Design the housing that carries a robot's driven wheel axle on the outside of a 12 mm side plate. Measured outward from the plate's outer face: two 25 × 52 × 15 mm ball bearings, with a 3 mm spacer between them, start at 3 mm; the rotating wheel hub, 78 mm across, starts at 47 mm. The plate has a 40 mm bore for centring and four M6 threads on a 76 mm circle. A 32 mm locknut on the axle turns inside the plate's bore. The wheel loads the axle with up to 1,100 N over bumps, 62 mm out, and pushes sideways at the tread, 145 mm from the axis, with up to 550 N either way. Spray and grit come from the wheel side, where the axle has a 32 mm sealing surface. Quantity: 400 a year.

What matters is that both bearings and the centring spigot share one axis. I turn the housing from 6061 bar and cut both bearing seats and the clip groove in one chucking. The spigot is on the other end, so I turn it and the flange's face next, with the part on an expanding mandrel in the finished 52 mm bore. A casting would need the same turning, and 400 a year don't pay for its tool.

The 52 mm bore starts at a shoulder 3 mm from the plate. A retaining ring in a 55 mm groove holds both outer rings against it, so side loads are taken both ways. Beyond the ring the same bore takes a 32 × 52 × 7 mm lip seal. The housing ends at 46 mm, 1 mm short of the hub.

The body is 63 mm across, which leaves 4 mm of wall at the groove. At the flange the wheel bends it with 1,100 × 54 + 550 × 145 = 139,000 N mm, only 11 MPa.

A 90 mm flange, 8 mm thick, takes the four screws. The 4 mm spigot is bored to 35 mm, so the locknut turns freely.

The part in CadQuery (millimetres):

```python
"""Axle housing. The axle runs along z, with the wheel toward +z; the plate's outer face lies at z = 168."""

import cadquery as cq

CLEAR = {2.5: 2.9, 3: 3.4, 4: 4.5, 5: 5.5, 6: 6.6, 8: 9}  # ISO 273 medium
LEAD_IN = 0.5
SLIP = 0.03
CHEEK_Y = 156
CHEEK_T = 12
PILOT_D = 40
AXLE_BEARING, AXLE_BEARING_Y, AXLE_SPACER = (25, 52, 15), 171, 3  # 6205
AXLE_CLIP_Y = AXLE_BEARING_Y + 2 * AXLE_BEARING[2] + AXLE_SPACER
HOUSING_Y, HOUSING_L, HOUSING_FLANGE = CHEEK_Y + CHEEK_T, 46, 8
HOUSING_BOLTS = (76, 4, 45)  # pitch circle, count, start angle


bore, end, flange = AXLE_BEARING[1], HOUSING_Y + HOUSING_L, HOUSING_Y + HOUSING_FLANGE
pilot = (PILOT_D - SLIP) / 2

body = (
    cq.Workplane("XZ")
    .moveTo(35 / 2, HOUSING_Y - 4)
    .lineTo(pilot - LEAD_IN, HOUSING_Y - 4)
    .lineTo(pilot, HOUSING_Y - 4 + LEAD_IN)
    .lineTo(pilot, HOUSING_Y)
    .lineTo(90 / 2 - LEAD_IN, HOUSING_Y)
    .lineTo(90 / 2, HOUSING_Y + LEAD_IN)
    .lineTo(90 / 2, flange - LEAD_IN)
    .lineTo(90 / 2 - LEAD_IN, flange)
    .lineTo(63 / 2 + 1, flange)
    .tangentArcPoint((-1, 1))
    .lineTo(63 / 2, end - 1)
    .lineTo(63 / 2 - 1, end)
    .lineTo(bore / 2 + LEAD_IN, end)
    .lineTo(bore / 2, end - LEAD_IN)
    .lineTo(bore / 2, AXLE_BEARING_Y)
    .lineTo(45 / 2, AXLE_BEARING_Y)
    .lineTo(45 / 2, AXLE_BEARING_Y - 0.6)
    .lineTo(35 / 2, AXLE_BEARING_Y - 0.6)
    .close()
    .revolve(360, (0, 0), (0, 1))
)

clip_groove = cq.Workplane("XY", origin=(0, 0, AXLE_CLIP_Y)).circle(55 / 2).extrude(2.15)  # DIN 472

pitch_d, count, start = HOUSING_BOLTS
bolt_holes = (
    cq.Workplane("XY", origin=(0, 0, flange))
    .polarArray(pitch_d / 2, start, 360, count)
    .circle(CLEAR[6] / 2)
    .extrude(-HOUSING_FLANGE)
)

result = body.cut(clip_groove).cut(bolt_holes)
```
